In a camera head, a hub driven by a servo turns in a 12 × 21 × 5 mm ball bearing, and this part holds that bearing, which relieves the servo's own bearings. It closes the front of a block made of two side plates, each 6 mm thick and 28 mm long, whose outer faces are 33 mm apart and which offer M3 threads at ±11 mm along and ±13.5 mm across from the shaft; the hub's flange turns 12.5 mm in front of the side plates' ends. The head weighs 0.4 kg and hangs up to 78 mm to one side, and the hub's other hold lies 14 mm behind the bearing, so a 3 g bump puts 12 × 78/14 = 67 N on it; the product, which works in dust and damp, takes 80 of these a year.

The bearing seat needs a close bore and a true shoulder, so the plate is milled from aluminium 6061-T6 rather than only cut from sheet.

It matches the block at 28 × 33 mm, and is 6 mm thick: 5 mm for the bearing and 1 mm for the shoulder behind it. That leaves 6.5 mm to the turning flange, enough for screw heads.

The seat is bored 0.01 mm under the bearing's 21 mm, for a press fit, with a 0.4 mm lead-in. The shoulder's hole is 18.5 mm, so it supports the outer ring and stays off the inner one. At its narrowest the rim round the seat is 3.5 mm, ample for 67 N.

Four 3.4 mm holes take the screws into the side plates. They are 5 mm clear of the bearing seat, so tightening them does not pinch it.

CAD program (build123d, mm):

```python
"""Bearing plate."""

from build123d import *

BLOCK_W = 33
BLOCK_L = 28
BLOCK_T = 6
BLOCK_HOLES = [(x, s * (BLOCK_W - BLOCK_T) / 2) for s in (1, -1) for x in (-11, 11)]
HEAD_BEARING = (12, 21, 5)  # 6801-2RS
HEAD_WEB_D = 18.5
CLEAR = {3: 3.4, 4: 4.5}
LEAD_IN = 0.4
PRESS = 0.01  # an N7 bearing seat lies so far under its ring


def turned(*points):
    """A solid of revolution about z through (radius, z) corners."""
    with BuildPart() as solid:
        with BuildSketch(Plane.XZ):
            Polygon(*points, align=None)
        revolve(axis=Axis.Z)
    return solid.part


def seat(d, depth):
    """A flat-bottomed bore down from z = 0, with a lead-in."""
    return turned((0, 0), (d / 2 + LEAD_IN, 0), (d / 2, -LEAD_IN), (d / 2, -depth), (0, -depth))


def pierced(length, width, corner, t, *holes):
    """A flat plate with rounded corners and groups of holes: (diameter, places)."""
    with BuildPart() as plate:
        with BuildSketch():
            RectangleRounded(length, width, corner)
            for d, places in holes:
                with Locations(*places):
                    Circle(d / 2, mode=Mode.SUBTRACT)
        extrude(amount=t)
    return plate.part


with BuildPart() as plate:
    add(pierced(BLOCK_L, BLOCK_W, 3, BLOCK_T, (CLEAR[3], BLOCK_HOLES), (HEAD_WEB_D, [(0, 0)])))
    with Locations((0, 0, BLOCK_T)):
        add(seat(HEAD_BEARING[1] - PRESS, HEAD_BEARING[2]), mode=Mode.SUBTRACT)

result = plate.part
```
